- Sliding piece that clamps a camera's dovetail rail in its holder, tightened by hand.
- Positions are from the rail's top face and its centre line.
- Rail: flanks at 60 deg, 30 mm from the centre line at the top and closing downward. Each has a notch for a safety pin, 8 mm long, which faces the middle of the piece when the camera is in place.
- The piece slides sideways in a fixed jaw, 12 mm high, whose outer face is 38 mm out. A steel bridge closes that face and stops the piece.
- Hand screw: M6, axis 5.5 mm below the rail's top. Its point is 4.5 mm thick and 6.3 mm long, with a 3 mm neck, 2.4 mm wide, centred 3.2 mm from the tip.
- The screw must also pull the piece back, by 2 mm.
- Force: 400 N at 0.5 N m.
- No part may come loose in a crew's hands.
- 300 a year.

The screw pushes straight at the rail, and the slanted flank turns that push into lift. With 400 N across, the two flanks press the rail up with 460 N, friction aside, so the camera cannot rattle.

The section is a slot shape, 24 × 8 mm. Its round ends let a plain end mill cut the matching pocket in the jaw, and it cannot turn with the screw. The rail's notch leaves it about 102 mm² to press on, seen square to the push. Pressure on the flank is still only about 3.9 MPa, so 6061 is enough. It is milled on the end of a bar, then turned over for the slanted face. The thin toe is cut back by 0.6 mm.

Clamped, its back stands 36 mm out, which leaves the 2 mm of travel up to the bridge.

A blind hole, 4.6 mm wide and 6 mm deep, takes the screw's point. A 2 mm cross hole beside it holds a pin that runs in the screw's neck. The screw therefore draws the piece back and cannot lose it.

CAD program (build123d, mm):

```python
"""Camera catch. A moving piece of the near jaw. The thumb screw pushes it straight onto the flank: 0.5 N m give 400 N, which wedge the rail up with 460 N.

Z = 0 lies 44.5 mm above the rail's top face; X runs along the rail, and Y outward from its centre line."""

import math
from build123d import *

TOOL_H = 30.5
ADAPTER_T = 14
JAW_W = 76
DOVETAIL_W = 60
DOVETAIL_ANGLE = 60
RAIL_H = 16
RAIL_LAND = 0.6
RAIL_TOP = -TOOL_H - ADAPTER_T
CAMERA_TOP = RAIL_TOP - RAIL_H
CATCH_W, CATCH_T, CATCH_Z, CATCH_PLAY, CATCH_TRAVEL = 24, 8, RAIL_TOP - 5.5, 0.1, 2
CATCH_BACK = JAW_W / 2 - CATCH_TRAVEL
POINT_D = 4.5
POINT_L = 6  # as deep as the hole; the screw's point is 0.3 longer, so that its tip bears first
NECK_D = 3
NECK_Z = 3.2
KEEPER_D = 2
DOWN = (Align.CENTER, Align.CENTER, Align.MAX)
CUT = Mode.SUBTRACT


def flank(z):
    """Half the rail's width at a height."""
    return DOVETAIL_W / 2 + (z - RAIL_TOP) / math.tan(math.radians(DOVETAIL_ANGLE))


def dovetail(low, play=0.0):
    """The rail's section, from its top down to a height. Play would widen it on the catch's side; here there is none."""
    with BuildSketch(Plane.YZ) as sketch:
        Polygon((-flank(RAIL_TOP), RAIL_TOP), (-flank(low), low), (flank(low) + play, low), (flank(RAIL_TOP) + play, RAIL_TOP), align=None)
    return sketch.sketch


def beside(x, y, z):
    """A place on a side of the holder, Z outward."""
    return Plane((x, y, z), x_dir=(1, 0, 0), z_dir=(0, y, 0)).location


THUMB = beside(0, CATCH_BACK, CATCH_Z)
KEEPER = Pos((NECK_D + KEEPER_D + CATCH_PLAY) / 2, CATCH_BACK - POINT_L + NECK_Z, CATCH_Z)
CATCH_TOE = flank(CATCH_Z - CATCH_T / 2) + RAIL_LAND

with BuildPart() as part:
    with BuildSketch(Plane(THUMB)):
        SlotOverall(CATCH_W, CATCH_T)
    extrude(amount=CATCH_TOE - CATCH_BACK)
    extrude(dovetail(CAMERA_TOP), amount=CATCH_W, both=True, mode=CUT)
    with Locations(THUMB):
        Cylinder((POINT_D + CATCH_PLAY) / 2, POINT_L, align=DOWN, mode=CUT)
    with Locations(KEEPER):
        Cylinder(KEEPER_D / 2, 2 * CATCH_T, mode=CUT)

result = part.part
```
